This rear housing of a round outdoor camera carries the boards inside and a mounting boss on its back; 200,000 a year must stand water jets, sun and −20 to 45 °C. Measured back from its front edge, y up: the cover's 59.9 mm spigot, with a 1.5 mm O-ring on a 57.6 mm seat, enters 3.3 mm; the main board rests at 5.2 mm on points at x ±16, y ±13 and ends at y −19.3, short of the speaker; its microphone at y 24.7 seals to the housing through a silicone boot 4.1 mm in diameter and 3 mm long; a 15 × 6 × 2.5 mm speaker with 1.5 mm foam fires downwards at 7.4 mm; and the 43 mm boss sits at 13.4 mm, with an 18 mm lead opening, screws at radius 14.3 mm (45, 135, 230, 310°) and an O-ring between radii 17.5 and 19.5 mm. It stays within 70 mm diameter and 18 mm height, and passes a 50 N pull and 3.4 N·m of tipping into the boss.

Sun, knocks and the volume point to moulded, UV-stabilised polycarbonate. The wall is 2 mm and the floor under the boss 2.2 mm.

A 60 mm bore at the front squeezes the O-ring from 1.5 to 1.2 mm. It leaves a lip of about 1 mm, and 0.65 mm at the lead-in, the weakest wall. Four 4.8 mm posts hold the board 6 mm off the floor and take its screws.

The speaker's pocket leaves 1.0 mm for the foam. Its back slopes by 11°, so that a wedge pushed in from the open side presses the speaker square. Slot and microphone port open on opposite sides, each formed by a slide. A shallow dish over the port takes a 3 mm membrane and sheds rain.

Round the boss's sealing face runs a 0.5 mm gutter. A 1 mm breather hole opens into it, outside the boss's O-ring but hidden under its rim; a membrane inside keeps water out.

The model, in CadQuery:

```python
"""Shell."""

from math import asin, cos, degrees, radians, sin, tan
import cadquery as cq

HEAD_R = 31
WALL = 2
RIB = 1.2
CORNER = 1.5
DRAFT = 1
PLAY = 0.1
PILOT_D = 1.9
CLEAR_D = 2.5
POST_D = 4.8
LONG_SCREW = 14
TIP_ROOM = 0.7
SHELL_H, SKIRT_H = 16.5, 2.4
BELLY_R, BELLY_SLOPE, CROWN_R = 11, 33, 42
RECESS_R, RECESS_H = 21.6, 3.1
INDEX, INDEX_H, INDEX_SLOPE = (2.4, 0.9), 0.3, 46
TWIST = 45  # the lock's turn, from the index mark to the top of the camera
SLOT, SLOT_Z, SLOT_RIM = (10.5, 2.8), 7.4, 0.25  # speaker slot
PORT_D, PORT_SLOPE, DISH_SLOPE = 1.2, 38, 33  # microphone port; its dish is flatter than the skin's slope, so rain runs out
LEDGE_T, LEAD_HOLE_R = 2.2, 9  # floor of the recess
VENT_D, VENT_AT = 1, (-20.85, 0)  # the housing breathes under the boss's rim, through a membrane
POST_H, STACK_PITCH = 6, (32, 26)  # posts of the board stack
LIP_R = 30
LIP_H = 3.3
BOSS_SCREWS = [(14.3 * cos(radians(a)), 14.3 * sin(radians(a))) for a in (45, 135, 230, 310)]  # close to the seal; uneven, so the index marks line up
SEAL_R = 17.5
GROOVE_W = 2
SPEAKER = (15, 6)
SPEAKER_T = 2.5
SPEAKER_SEAT = -24.3
GASKET_GAP = 1
WEDGE = (14.8, 5)
WEDGE_T = 1.5
WEDGE_SLOPE = 11
MIC_Y, DUCT_R, DUCT_H, MEMBRANE_R, MEMBRANE_T = 24.7, 0.7, 4.2, 1.5, 0.2
BOOT_R = 2.05
BOOT_GAP = 2.4
BOOT_CUP = 1
FRONT_H = 24
BOARD_T = 1
MODULE = (15.4, 15.4, 2.4)
PAD_GAP = 0.75
LEDGE_Z = SHELL_H - RECESS_H - LEDGE_T
BOOT_SEAT = LEDGE_Z - POST_H + BOOT_GAP
SPACER_H = MODULE[2] + PAD_GAP
MAIN_Z = FRONT_H + LEDGE_Z - POST_H
SINK_Z = MAIN_Z - BOARD_T - SPACER_H
SENSOR_Z = SINK_Z - SPACER_H
HOLDER_Z = SENSOR_Z - BOARD_T


def polar(r, angle):
    return cq.Vector(r * cos(radians(angle)), r * sin(radians(angle)))


BELLY_AT = cq.Vector(HEAD_R, 0) + polar(SKIRT_H, 90 + DRAFT) - polar(BELLY_R, DRAFT)
CROWN_AT = BELLY_AT - polar(CROWN_R - BELLY_R, BELLY_SLOPE)


def circles(body, z):
    """The full circles at a height, smallest first."""
    level = [e for e in body.edges().vals() if e.IsClosed() and abs(e.Center().z - z) < 0.001]
    return sorted(level, key=lambda edge: edge.Length())


def on_crown(slope, depth=0):
    """The plane that touches the top of the shell at that slope, or lies depth under it."""
    at, normal = CROWN_AT + polar(CROWN_R - depth, slope), polar(1, slope)
    return cq.Plane((0, at.x, at.y), (1, 0, 0), (0, normal.x, normal.y))


def flare(r, length, at, draft=DRAFT, direction=(0, 0, 1)):
    """A round solid that widens along its length by the draft."""
    end_r = r + length * tan(radians(draft))
    return cq.Workplane(obj=cq.Solid.makeCone(r, end_r, length, cq.Vector(at), cq.Vector(direction)))


def rounded(width, height, r):
    return cq.Sketch().rect(width, height).vertices().fillet(r)


def on_stack(post):
    """The post at each corner of the board stack."""
    return cq.Workplane("XY").rarray(*STACK_PITCH, 2, 2).eachpoint(lambda loc: post.val().moved(loc))


def dome(inset, height, corner=0.5):
    """The solid form of the shell, inset under its skin."""
    belly_r, crown_r = BELLY_R - inset, CROWN_R - inset
    skirt = BELLY_AT + polar(belly_r, DRAFT)
    top_slope = degrees(asin((height - CROWN_AT.y) / crown_r))
    return (
        cq.Workplane("XZ")
        .lineTo(skirt.x + skirt.y * tan(radians(DRAFT)), 0)
        .lineTo(skirt.x, skirt.y)
        .threePointArc(BELLY_AT + polar(belly_r, (DRAFT + BELLY_SLOPE) / 2), BELLY_AT + polar(belly_r, BELLY_SLOPE))
        .threePointArc(CROWN_AT + polar(crown_r, (BELLY_SLOPE + top_slope) / 2), CROWN_AT + polar(crown_r, top_slope))
        .lineTo(0, height)
        .close()
        .revolve(360, (0, 0), (0, 1))
        .faces(">Z")
        .edges()
        .fillet(corner)
    )


def speaker_duct(length=10):
    spread = 2 * length * tan(radians(DRAFT))
    return (
        cq.Workplane("XZ", origin=(0, SPEAKER_SEAT + 0.2, SLOT_Z))
        .slot2D(*SLOT)
        .workplane(offset=length)
        .slot2D(SLOT[0] + spread, SLOT[1] + spread)
        .loft(ruled=True)
    )


def microphone_port(length=10):
    z = on_crown(PORT_SLOPE, MEMBRANE_T).origin.z
    return flare(PORT_D / 2, length, (0, MIC_Y, z), direction=(0, 1, 0))


back, floor = SPEAKER_SEAT + GASKET_GAP + SPEAKER_T, SLOT_Z + SPEAKER[1] / 2
depth = back + WEDGE_T - SPEAKER_SEAT
pocket_mouth = SLOT_Z - SPEAKER[1] / 2 - 0.2
gutter = SHELL_H - RECESS_H - 0.5  # round the sealing face, for the stub of the boss's gate

# the speaker is lowered clear of its seat; the back is the wedge's ramp
ramp = tan(radians(WEDGE_SLOPE))
before_ramp = (
    cq.Workplane("YZ")
    .polyline([
        (-HEAD_R, 0),
        (back + WEDGE_T + floor * ramp, 0),
        (back + WEDGE_T - (SHELL_H - floor) * ramp, SHELL_H),
        (-HEAD_R, SHELL_H),
    ])
    .close()
    .extrude(HEAD_R, both=True)
)
pocket = (
    cq.Workplane("XY", origin=(0, SPEAKER_SEAT - 0.03, pocket_mouth))
    .rect(SPEAKER[0] + 3 * PLAY, 9, centered=(True, False))
    .extrude(LEDGE_Z, taper=0.6)
    .intersect(before_ramp)
    .union(
        cq.Workplane("XY", origin=(0, back, pocket_mouth))
        .rect(SLOT[0], 6, centered=(True, False))
        .extrude(LEDGE_Z, taper=0.6)
    )
)

# post of the microphone's duct; the ends of its ribs centre the boot
spread = 2 * POST_H * tan(radians(DRAFT))
boot_rib = (
    cq.Workplane("XY", origin=(0, MIC_Y, BOOT_SEAT - BOOT_CUP))
    .rect(2 * (BOOT_R + RIB), RIB)
    .workplane(offset=POST_H)
    .rect(2 * (BOOT_R + RIB) + spread, RIB + spread)
    .loft(ruled=True)
)
shell = (
    flare(BOOT_R, POST_H, (0, MIC_Y, BOOT_SEAT - BOOT_CUP))
    .union(boot_rib)
    .union(boot_rib.rotate((0, MIC_Y, 0), (0, MIC_Y, 1), 90))
)

# pocket of the speaker, open at the back for its leads; two ribs stop speaker and wedge level with the slot
width, height = SPEAKER[0] + 2 * RIB, depth + 3 * RIB
widening = LEDGE_Z * tan(radians(DRAFT))
speaker_block = (
    cq.Workplane("XY", origin=(0, SPEAKER_SEAT - RIB + height / 2, pocket_mouth))
    .placeSketch(
        rounded(width, height, RIB),
        rounded(width + 2 * widening, height + 2 * widening, RIB + widening).moved(cq.Location(cq.Vector(0, 0, LEDGE_Z))),
    )
    .loft(ruled=True)
)
lead_gap = (
    cq.Workplane("XY")
    .box(HEAD_R, HEAD_R, POST_H, centered=(True, False, False))
    .translate((0, back, floor - WEDGE[1] + PLAY - POST_H))
)
slot_block = (
    cq.Workplane("XZ", origin=(0, SPEAKER_SEAT - RIB / 2, SLOT_Z - SLOT[1] / 2 - RIB))
    .rect(SLOT[0] + 2 * RIB, LEDGE_Z, centered=(True, False))
    .extrude(6)
    .edges("|Y")
    .fillet(SLOT[1] / 2 + RIB)
)
stop_ribs = (
    cq.Workplane("XY", origin=(0, back + WEDGE_T - (depth + RIB / 2) / 2, floor))
    .pushPoints([(-SPEAKER[0] / 4, 0), (SPEAKER[0] / 4, 0)])
    .rect(RIB, depth + RIB / 2)
    .extrude(RIB)
)
shell = shell.union(speaker_block).cut(lead_gap).union(slot_block).cut(pocket).union(stop_ribs)

# posts of the board stack
shell = shell.union(on_stack(flare(POST_D / 2, POST_H + 0.5, (0, 0, LEDGE_Z - POST_H))))
shell = shell.intersect(dome(WALL / 2, LEDGE_Z + LEDGE_T / 2))

# wall, recess and rebate
shell = shell.union(dome(0, SHELL_H, 0.5).cut(dome(WALL, LEDGE_Z, CORNER)))
sealing_face = (
    cq.Workplane("XY", origin=(0, 0, gutter))
    .circle(SEAL_R + GROOVE_W + 0.6)
    .extrude(SHELL_H - RECESS_H - gutter)
)
shell = shell.cut(flare(RECESS_R, SHELL_H, (0, 0, gutter)).cut(sealing_face))
shell = shell.newObject(circles(shell, SHELL_H)[:1] + circles(shell, gutter)).fillet(0.2)
shell = shell.newObject(circles(shell, LEDGE_Z)).fillet(0.5)
shell = shell.cut(cq.Workplane("XY").circle(LIP_R).extrude(LIP_H).faces(">Z").edges().fillet(0.3))
shell = shell.cut(cq.Workplane(obj=cq.Solid.makeCone(LIP_R + 0.35, LIP_R, 0.7)))  # lead-in for the O-ring

# holes
shell = (
    shell.cut(cq.Workplane("XY").circle(LEAD_HOLE_R).extrude(SHELL_H))
    .cut(cq.Workplane("XY").pushPoints([VENT_AT]).circle(VENT_D / 2).extrude(SHELL_H))
    .cut(cq.Workplane("XY").pushPoints(BOSS_SCREWS).circle(CLEAR_D / 2).extrude(SHELL_H))
)
pilot_depth = HOLDER_Z + LONG_SCREW - MAIN_Z + TIP_ROOM
shell = shell.cut(on_stack(flare(PILOT_D / 2 + 0.03, pilot_depth, (0, 0, LEDGE_Z - POST_H), draft=-0.6)))
# the boot's seat, and the duct up to the port
boot_seat = cq.Workplane("XY", origin=(0, MIC_Y, BOOT_SEAT))
shell = shell.cut(boot_seat.circle(BOOT_R + PLAY).extrude(-BOOT_CUP))
shell = shell.cut(cq.Workplane("XY", origin=(0, MIC_Y, BOOT_SEAT)).circle(DUCT_R).extrude(DUCT_H))
shell = shell.cut(speaker_duct()).cut(microphone_port())
slot_rim = cq.selectors.BoxSelector(
    (-SLOT[0] / 2 - 0.5, -HEAD_R, SLOT_Z - SLOT[1] / 2 - 0.5),
    (SLOT[0] / 2 + 0.5, SPEAKER_SEAT - WALL, SLOT_Z + SLOT[1] / 2 + 0.5),
    boundingbox=True,
)
shell = shell.edges(slot_rim).fillet(SLOT_RIM)
# the membrane lies flush in the dish and keeps the port dry
dish = on_crown(PORT_SLOPE, MEMBRANE_T)
shell = shell.cut(flare(MEMBRANE_R + 0.03, 2 * MEMBRANE_T, dish.origin, 90 - DISH_SLOPE, dish.zDir))

# raised index mark
outline = cq.Workplane(on_crown(INDEX_SLOPE)).slot2D(*INDEX, 90).translate((0, 0, -INDEX_H)).val()
mark = cq.Solid.extrudeLinear(outline, [], cq.Vector(0, 0, 2 * INDEX_H))
shell = shell.union(cq.Workplane(obj=mark).rotate((0, 0, 0), (0, 0, 1), TWIST))

result = shell
```
